- Photodiode amplifiers handle tiny currents and pick up noise from motors and cables. This part shields them from above and from the left.
- Datum: the circuit board's top face; x across, y along the board; mm.
- Amplifiers: x -34 to 10, y -58 to 54, less than 3 high. The board is 1.6 thick and its left edge lies at x -36.
- Fixing: three M3 screws at x 0, y -55.5, 26 and 51, on metal spacers 3 high that connect to the board's ground.
- Leave uncovered: a plug at (-22, -80), a status LED at (5.5, -73.5) and a magnet sensor at (9.5, -77.8).
- A plate passes 17.2 below the board's top face.
- Dry, indoors; 1,500 a year.

An electric shield needs to be a grounded conductor, not a strong one, so 0.5 mm sheet is enough. Stainless 304 stays clean without a coating, and bare metal under the screw heads and on the spacers makes the ground contact.

The top measures 50 x 116. It covers the amplifiers and stops at y -60, short of the plug, LED and sensor.

Along the left, a lip folds down by 10 mm. It passes 1.5 outside the board's edge and ends 5.4 below the board's underside, so the edge is covered too. The plate still passes 10.2 mm lower.

The blank is cut by laser, with three 3.4 holes, and takes one fold with an inner radius of 0.5, equal to the sheet's thickness.

CAD program (FreeCAD, mm):

```python
"""Screen. Shields the amplifiers.

z = 0 is the underside of its top, 3 above the board's top face; x and y are the board's.
"""

import math

import FreeCAD as App
import Part
from FreeCAD import Vector

SCREEN = (-38, 12, -60, 56)
SCREEN_T = 0.5
SCREEN_LIP = 10
SCREEN_HOLES = [(0, y) for y in (-55.5, 26, 51)]

x0, x1, y0, y1 = SCREEN

# The bend's arcs share one centre
bend_x, bend_z = x0 + 2 * SCREEN_T, -SCREEN_T


def line(xa, za, xb, zb):
    return Part.makeLine(Vector(xa, y0, za), Vector(xb, y0, zb))


def bend(radius):
    d = radius * math.sqrt(0.5)
    return Part.Arc(
        Vector(bend_x - radius, y0, bend_z),
        Vector(bend_x - d, y0, bend_z + d),
        Vector(bend_x, y0, bend_z + radius),
    ).toShape()


def holes(d, z0, z1, at=((0, 0),)):
    return [Part.makeCylinder(d / 2, z1 - z0, Vector(x, y, z0)) for x, y in at]


profile = Part.Wire([
    line(x0, -SCREEN_LIP, x0, bend_z),
    bend(2 * SCREEN_T),
    line(bend_x, SCREEN_T, x1, SCREEN_T),
    line(x1, SCREEN_T, x1, 0),
    line(x1, 0, bend_x, 0),
    bend(SCREEN_T),
    line(x0 + SCREEN_T, bend_z, x0 + SCREEN_T, -SCREEN_LIP),
    line(x0 + SCREEN_T, -SCREEN_LIP, x0, -SCREEN_LIP),
])
screen = Part.Face(profile).extrude(Vector(0, y1 - y0, 0))
screen = screen.cut(holes(3.4, 0, SCREEN_T, SCREEN_HOLES))

result = screen
Part.show(result)
```
